A robot's waist is stopped by a steel dog that slides in a pocket, and your piece keeps the dog in. The pocket is in the top of an iron block, 280 × 116 mm. Datum is the centre of that top, X along the slide.

The pocket is 240 × 61 mm and 45 deep. The dog's foot is 80 × 60 × 44 mm; its nose, 36 mm square, stands up through your piece. It slides 50 mm either way to a buffer, and up to 12 mm more as the buffer is crushed. The block has M8 threads at X ±40 and ±120, Y ±44.

A tab on the robot pushes the nose with up to 36 kN, which tips the dog and lifts the foot's rear edge with 25 kN. That tab sweeps 21 mm above the block, and the robot's turning rim passes 19 mm above the block's inner edge. One per robot, 200 a year.

The cover is a lid that must resist 25 kN from below and stay under a rim 19 mm up. I make it from 15 mm S235 plate, which leaves 4 mm, and countersink its eight M8 screws so that nothing stands proud.

The slot is 38 mm wide, 1 mm clear of the nose on each side, so the foot still has 11 mm of cover to bear on along either edge. It is 166 mm long: the nose, 50 mm of travel each way, and 15 mm at each end for the 12 mm of crush.

Each side takes 12.5 kN about 20 mm inside the screw line. Over one screw pitch of 80 mm, less the 18 mm countersink, that gives 12,500 × 20 / (62 × 15²/6) = 108 MPa.

The outline and slot are laser cut, and the screw holes drilled. The outline matches the block.

The model, in build123d:

```python
"""Stop cover."""

from typing import NamedTuple
from build123d import *

CLEARANCE = {3: 3.4, 4: 4.5, 5: 5.5, 6: 6.6, 8: 9, 10: 11, 12: 13.5, 16: 17.5, 20: 22}
SUNK_HEAD = 2.24  # ISO 10642, times the thread
STOP_BLOCK = (280, 116, 105)
STOP_COVER_T, STOP_COVER_SCREW_AT = 15, ((-120, -40, 40, 120), (-44, 44))
DOG_NOSE = (36, 48)
DOG_TRAVEL = 50
DOG_PLAY = 1
CUT = Mode.SUBTRACT


def grid(xs, ys):
    return [(x, y) for x in xs for y in ys]


def level(z, way=1, x=0, y=0):
    """A plane at that height that looks up (way 1) or down (way -1)."""
    return Plane((x, y, z), x_dir=(1, 0, 0), z_dir=(0, 0, way))


def rounded(corners):
    """A face through corners (u, v) or (u, v, radius)."""
    face = Face(Wire.make_polygon([c[:2] for c in corners]))
    for u, v, radius in (c for c in corners if len(c) > 2):
        face = face.fillet_2d(radius, [face.vertices().sort_by_distance((u, v, 0))[0]])
    return face


def turned(corners):
    """A solid of revolution about Z through corners (r, z) or (r, z, radius)."""
    with BuildPart() as form:
        with BuildSketch(Plane.XZ):
            add(rounded(corners))
        revolve(axis=Axis.Z)
    return form.part


def countersunk(d, depth):
    """A countersunk clearance hole, from z = 0 downward."""
    mouth, bore = SUNK_HEAD * d / 2, CLEARANCE[d] / 2
    return turned([(0, 0), (mouth, 0), (bore, bore - mouth), (bore, -depth), (0, -depth)])


def cut(plane, tool, places=((0, 0),)):
    """Takes the tool's shape out of the piece being built, at those places on the plane."""
    add([tool.moved(plane.location * Pos(*p)) for p in places], mode=CUT)


def oblong(x, y, length, width, radius):
    return rounded([(x + a * length / 2, y + b * width / 2, radius) for a, b in ((-1, -1), (1, -1), (1, 1), (-1, 1))])


class Plate(NamedTuple):
    length: float
    width: float
    thickness: float
    corner: float
    holes: list
    windows: list = []


STOP_COVER = Plate(*STOP_BLOCK[:2], STOP_COVER_T, 6, [(CLEARANCE[8], grid(*STOP_COVER_SCREW_AT))], [oblong(0, 0, DOG_NOSE[0] + 2 * DOG_TRAVEL + 30, DOG_NOSE[0] + 2 * DOG_PLAY, 4)])


def flat(plate):
    with BuildPart() as piece:
        with BuildSketch():
            RectangleRounded(plate.length, plate.width, plate.corner)
            for d, places in plate.holes:
                with Locations(*places):
                    Circle(d / 2, mode=CUT)
            for face in plate.windows:
                add(face, mode=CUT)
        extrude(amount=plate.thickness)
    return piece.part


with BuildPart() as cover:
    add(flat(STOP_COVER))
    cut(level(STOP_COVER_T), countersunk(8, STOP_COVER_T), grid(*STOP_COVER_SCREW_AT))

result = cover.part
```
